An elbow that turns 165° each way from its middle needs an end stop for both directions, fixed to its output shaft. Angles run anticlockwise seen from the motor, from the single fixed block at 0°. The block is 12° wide, lies between radius 52.5 and 62.5 mm, and reaches 7.5 mm past the shaft's end face.

At mid-travel four 8 mm dowels stand at 75°, 165°, 255° and 345° on a 54 mm circle, with M8 bolts 30° and 60° after each. A hub 70 mm across clamps the part to the shaft; its 36 mm pilot passes through. Contact comes 1° past the range.

Limits: a drum 10 mm from the shaft's end, fixed screw heads that stop 0.5 mm short of that end on the motor's side, and posts from radius 63.5 mm. Motor and arm weight together bring 1,640 N m, seldom. Two a year.

With 330° of travel there is room for one lug only, and it has to serve both ends. It stands opposite the block at mid-travel, 15° past the dowel at 165°. Each side has 180 − 166 − 6 = 8° left, so the lug is 16° wide.

All 1,640 N m goes through it: 1,640 / 0.0575 = 28.5 kN. At the root, 13.9 mm wide and 8 mm thick, that bends it at about 830 MPa. Thicker would help, but the drum is 10 mm away and needs running clearance, and on the other side the screw heads leave only 0.5 mm.

So the steel has to give the strength. I laser-cut the collar from toughened 42CrMo4 plate and induction-harden only the lug, past its roots and 5 mm into the body, so that the softened strip beside the hard steel does not lie where the bending peaks. The dowel holes are drilled, as a laser would harden their edges; there the steel stays soft enough to ream them together with the shaft. The lug's roots have 2 mm radii, and the 100 mm body turns 2.5 mm inside the block.

CAD program (CadQuery, mm):

```python
"""Elbow stop collar. z runs toward the motor, and the shaft's end face lies at z = -72; the collar's own angles are 15 degrees more than the brief's at mid-travel, while BLOCK_AT is counted in the actuator's housing."""

import math
import cadquery as cq

TURRET_DIP = 22
TURNED = {"azimuth": -90, "elevation": 90, "elbow": 90, "wrist": 90 + TURRET_DIP, "turret": 0}  # each output's angle in its housing, as drawn
RANGES = {"azimuth": (-105, 105), "elevation": (-15, 135), "elbow": (-75, 255), "wrist": (-124, 106), "turret": (-195, 135)}  # the wrist stops before the turret meets the forearm
SLIP = 0.015
CLEAR = {2.5: 2.9, 3: 3.4, 4: 4.5, 5: 5.5, 6: 6.6, 8: 9}
HUB_PLACES = 12
BLOCK_AT = 195
BLOCK_ANGLE = 12
OVERTRAVEL = 1
LUG_ANGLES = {"azimuth": 32, "elevation": 16, "elbow": 16, "wrist": 32, "turret": 16}  # the elbow's and turret's ranges leave no more than 16, nor does the elevation's, which has two blocks

flange_r = 62.5
nose_r, out, collar_t = 48, -72, 8
hub_bolt, hub_bolt_r = 8, 27
pilot_r, dowel, dowels = 18, 8, 4
hub_at = out - collar_t
stop_r = nose_r + 4.5


def polar(r, angle):
    return (r * math.cos(math.radians(angle)), r * math.sin(math.radians(angle)))


def circle_of(r, count, start=0):
    return [polar(r, start + 360 * k / count) for k in range(count)]


def hub_holes():
    """Of the hub's evenly spaced places, every third is kept for a shear pin."""
    return [p for k, p in enumerate(circle_of(hub_bolt_r, HUB_PLACES)) if k % 3]


def dowel_holes():
    return circle_of(hub_bolt_r, dowels)


def sector(r, middle, angle):
    return (
        cq.Workplane("XY", origin=(0, 0, hub_at))
        .lineTo(*polar(r, middle - angle / 2))
        .threePointArc(polar(r, middle), polar(r, middle + angle / 2))
        .close()
        .extrude(collar_t)
    )


def stop_lugs(axis):
    short, (low, high) = (BLOCK_ANGLE + LUG_ANGLES[axis]) / 2 + OVERTRAVEL, RANGES[axis]
    return sorted({(BLOCK_AT - TURNED[axis] + angle) % 360 for angle in (-short - high, short - low)})


axis = "elbow"
collar_r = stop_r - 2.5

collar = cq.Workplane("XY", origin=(0, 0, hub_at)).circle(collar_r).extrude(collar_t)
for angle in stop_lugs(axis):
    collar = collar.union(sector(flange_r, angle, LUG_ANGLES[axis]))

# The inside corners are rounded for the cutter.
collar = (
    collar.edges("|Z")
    .filter(lambda e: e.Center().x < 0 and abs(math.hypot(e.Center().x, e.Center().y) - collar_r) < 0.01)
    .fillet(2)
)

result = (
    collar.faces(">Z")
    .workplane(origin=(0, 0, out))
    .pushPoints([(0, 0)])
    .hole(2 * pilot_r + 0.5)
    .pushPoints(hub_holes())
    .hole(CLEAR[hub_bolt])
    .pushPoints(dowel_holes())
    .hole(dowel + 2 * SLIP)
)
```
